- Supports one long strand of an 08B chain that lies on its side, pins upright, and runs at 0.9 m/s in a target rail.
- Datum: x from the rail's middle, y from the drive end, z from the supports.
- Strand: centred at x 36.57; lower plates at z 7, 11.8 wide; pins 4.45 across stand 1.2 below them.
- Six steel supports every 325 mm, the first screw at y 166, each with an M4 screw at x 21.
- Steel prongs limit it at x 48. Carriage parts pass above z 15.
- The chain meets its sprockets at y 98 and y 1914; keep between y 145 and y 1860.
- It carries only the chain's weight, 7 N/m.
- Rain and grit fall in; -10 to +40 °C.
- 400 a year, replaceable with hand tools.

The strand needs a slippery bed that rain doesn't harm, so the strip is HDPE bar, 32 × 12 mm, sawn to 1,657 mm and routed.

The groove is stepped. The plates ride on a floor 5 mm deep and 13.5 wide, with 0.8 mm free on each side. A 7 mm slot, 3 mm deeper, keeps the pins from scraping. Five through slots in its floor let grit and water out. Ramps of 7 mm at both ends lead the chain in.

The screws sit in a rebate 6 mm deep, behind the groove's wall and below anything that passes.

HDPE grows about 0.14 mm per metre and degree more than steel. The end screws lie 812 mm from the middle, so they see 0.11 mm a degree. Slots 13 mm long leave an M4 screw 4.5 mm each way, enough for 40 degrees up or down from the temperature at fitting.

CAD program (build123d, mm):

```python
"""Chain strip. Guides one strand in a stepped groove; its screws lie sunk in a rebate, behind the groove's wall.

Its origin is the middle of its underside, which lies at x 31, y 978.5, z 0 in the rail.
"""

import math
from build123d import *

RIB_STEP = 325
RIBS = 6
STRIP_W, STRIP_H, STRIP_X, STRIP_L, STRIP_RAMP = 32, 12, 31, (RIBS - 1) * RIB_STEP + 32, 7
PLATE_GROOVE, PIN_GROOVE, STRIP_REBATE = (13.5, 5), (7, 8), (11, 6)  # width and depth: the chain rides on its plates with its pins free
STRIP_SCREW_X, STRIP_SLOT = 21, (13, 5)  # the slots let the polyethylene grow and shrink with the weather
STRIP_SCREWS = [(k - (RIBS - 1) / 2) * RIB_STEP for k in range(RIBS)]
STRIP_DRAINS = [y + RIB_STEP / 2 for y in STRIP_SCREWS[:-1]]  # grit and water fall out of the groove
CHAIN_08B = dict(pitch=12.7, roller=8.51, inner=7.75, outer=11.3, pin=4.45, width=17, plate=11.81, tooth=7.2)
LOOP_TEETH = 18


def pitch_radius(chain, teeth):
    return chain["pitch"] / 2 / math.sin(math.pi / teeth)


STRAND_X = pitch_radius(CHAIN_08B, LOOP_TEETH)
STANDING = (Align.CENTER, Align.CENTER, Align.MIN)
HANGING = (Align.CENTER, Align.CENTER, Align.MAX)


def slots(plane, length, width, centres, turn=0):
    with BuildSketch(plane) as sketch:
        with Locations(*centres):
            SlotOverall(length, width, rotation=turn)
    return sketch.sketch


strand = STRAND_X - STRIP_X
with BuildPart() as strip:
    Box(STRIP_W, STRIP_L, STRIP_H, align=STANDING)
    chamfer(strip.edges().filter_by(Axis.X).group_by(Axis.Z)[-1], STRIP_RAMP)
    for x, (width, depth) in ((strand, PLATE_GROOVE), (strand, PIN_GROOVE), ((STRIP_REBATE[0] - STRIP_W) / 2, STRIP_REBATE)):
        with Locations((x, 0, STRIP_H)):
            Box(width, STRIP_L, depth, align=HANGING, mode=Mode.SUBTRACT)
    extrude(slots(Plane.XY, *STRIP_SLOT, [(STRIP_SCREW_X - STRIP_X, y) for y in STRIP_SCREWS] + [(strand, y) for y in STRIP_DRAINS], 90), STRIP_H, mode=Mode.SUBTRACT)

result = strip.part
```
